Each wrist joint of a robot's arms ends in a flat, round link head with exposed screws, and this part covers it against knocks and fingers. Measured along the joint's axis from the link's inner face, the head is 6 mm thick with a 28 mm radius, and its screw heads, within 16 mm of the axis, rise to 9 mm; a neck 30 mm wide and equally thick leaves the head on one side, and three M2.5 threads lie on a 47 mm circle, one of them opposite the neck. The forearm's cover leaves a round opening of 33.4 mm radius; there is no load but handling, and 400 are needed a year.

It is a shallow cup, 33 mm in radius and with 2.5 mm walls, which leaves 0.4 mm to the forearm's cover and 2.5 mm round the link's head. Its roof lies 10.5 mm above the link's inner face, so the screw heads keep 1.5 mm of air. The outside ends in a cone to a flat of 28 mm radius, with no sharp rim to catch on.

Three bosses stand on the link's head and carry the screws, whose heads sink into the flat. One side of the rim has a notch 40 mm wide for the 30 mm neck.

I sinter it from PA12 powder. Many of these small caps fit in one build, and the notch, bosses and deep screw holes need no draft or tool, so 400 a year don't call for a mould.

The part in CadQuery (millimetres):

```python
"""Wrist cap. The joint's axis is y, the link's inner face lies at y = 42 and the roof toward +y; the neck leaves toward +z."""

import cadquery as cq

WRIST_FACE = 42
WALL = 2.5
CLEAR = {2: 2.4, 2.5: 2.9, 3: 3.4, 4: 4.5, 5: 5.5, 6: 6.6, 8: 9}
SINK = {2: 4.4, 2.5: 5.2, 3: 6.2, 4: 7.8, 5: 9.5, 6: 11, 8: 14.5}

GRIP = 6            # of the next link, under the output screws' heads
COVER_SCREW = (2.5, 8)
COVER_GRIP = 2.5
HEAD_R = 28
HALF = 15
BOSS_R = 4.2


def cup_body(r, y0, y1, end_r, cone, edge=2.0):
    """A barrel from y0 to y1 whose end is a cone to a flat of radius end_r."""
    return (
        cq.Workplane("XY")
        .polyline([(0, y0), (r, y0), (r, y1 - cone), (end_r, y1), (0, y1)])
        .close()
        .revolve(360, (0, 0), (0, 1))
        .edges("%CIRCLE and (not <Y)")
        .fillet(edge)
    )


def across_joint(y):
    """A workplane at that height on the joint's axis, with its x toward the neck."""
    return cq.Workplane(cq.Plane(origin=(0, y, 0), xDir=(0, 0, 1), normal=(0, 1, 0)))


EAR_CAP = (33, 55, 28, 5)

r, depth, end_r, cone = EAR_CAP
y0 = WRIST_FACE + 0.4
seat = WRIST_FACE + GRIP
screw_r = (2 * HEAD_R - 9) / 2
m = COVER_SCREW[0]

# The outer body less its room, with a boss at each mount
bosses = across_joint(seat).polarArray(screw_r, 60, 360, 3).circle(BOSS_R).extrude(20)
room = cup_body(r - WALL, y0 - 1, depth - WALL, end_r - 1.2, cone - 1.2, 1).cut(bosses)
cap = cup_body(r, y0, depth, end_r, cone).cut(room)

# A clearance hole, and a counterbore for the head from outside
cap = (
    cap.copyWorkplane(across_joint(depth))
    .polarArray(screw_r, 60, 360, 3)
    .cboreHole(CLEAR[m], SINK[m], depth - seat - COVER_GRIP)
)

# A notch for the yoke's neck
notch = (
    cq.Workplane("XY")
    .box(2 * (HALF + 5), seat + 0.4 - (y0 - 1), 50, centered=(True, False, False))
    .translate((0, y0 - 1, 10))
)

result = cap.cut(notch)
```
